A tilting simulator cab rests on a pedestal, and this part joins the pedestal's tube to the machine's base. Take the tube's axis and the base's top face as datum. The tube, 280 mm outside and 270 inside, stands centrally above. The base offers a flat pad, 370 mm square with a 200 mm bore, and eight M10 threads, 12 mm deep, on a circle of 322 mm, the first 22.5° from the machine's long axis. In a hard stop the cab pulls up with 24 kN and pushes sideways with 13 kN, 455 mm above the pad. The pedestal must come off with a spanner. Indoors, five a year.

The sideways push makes 13 × 0.455 = 5.9 kN m at the pad. Spread over eight screws on 322 mm, the worst one sees 4 × 5.9 / (8 × 0.322) = 9.2 kN, plus 3 kN of the lift: about 12 kN.

That screw pulls 21 mm outside the tube. Over some 110 mm of plate at the tube, 12 mm thickness gives 256 N m / 2,640 mm³ = 97 MPa, well under the 235 MPa of S235. So a flat laser-cut ring does, without gussets.

- Outside 360 mm: stays on the pad and leaves 13.5 mm of steel beyond the 11 mm holes.
- Bore 230 mm: leaves a 20 mm ledge inside the tube, so a weld can run on both sides.
- The 21 mm from tube to screw centre leaves room for the outer weld and the hexagon heads.

The part in CadQuery (millimetres):

```python
"""Foot flange."""

import cadquery as cq

CLEAR = {3: 3.4, 4: 4.5, 5: 5.5, 6: 6.6, 8: 9, 10: 11, 12: 13.5}  # clearance holes
FLANGE_T = 12
FOOT_FLANGE_D = 360
FOOT_PCD = 322


result = (
    cq.Workplane("XY")
    .circle(FOOT_FLANGE_D / 2)
    .circle(230 / 2)
    .extrude(FLANGE_T)
    .cut(
        cq.Workplane("XY")
        .polarArray(FOOT_PCD / 2, 22.5, 360, 8)
        .circle(CLEAR[10] / 2)
        .extrude(FLANGE_T)
    )
)
```
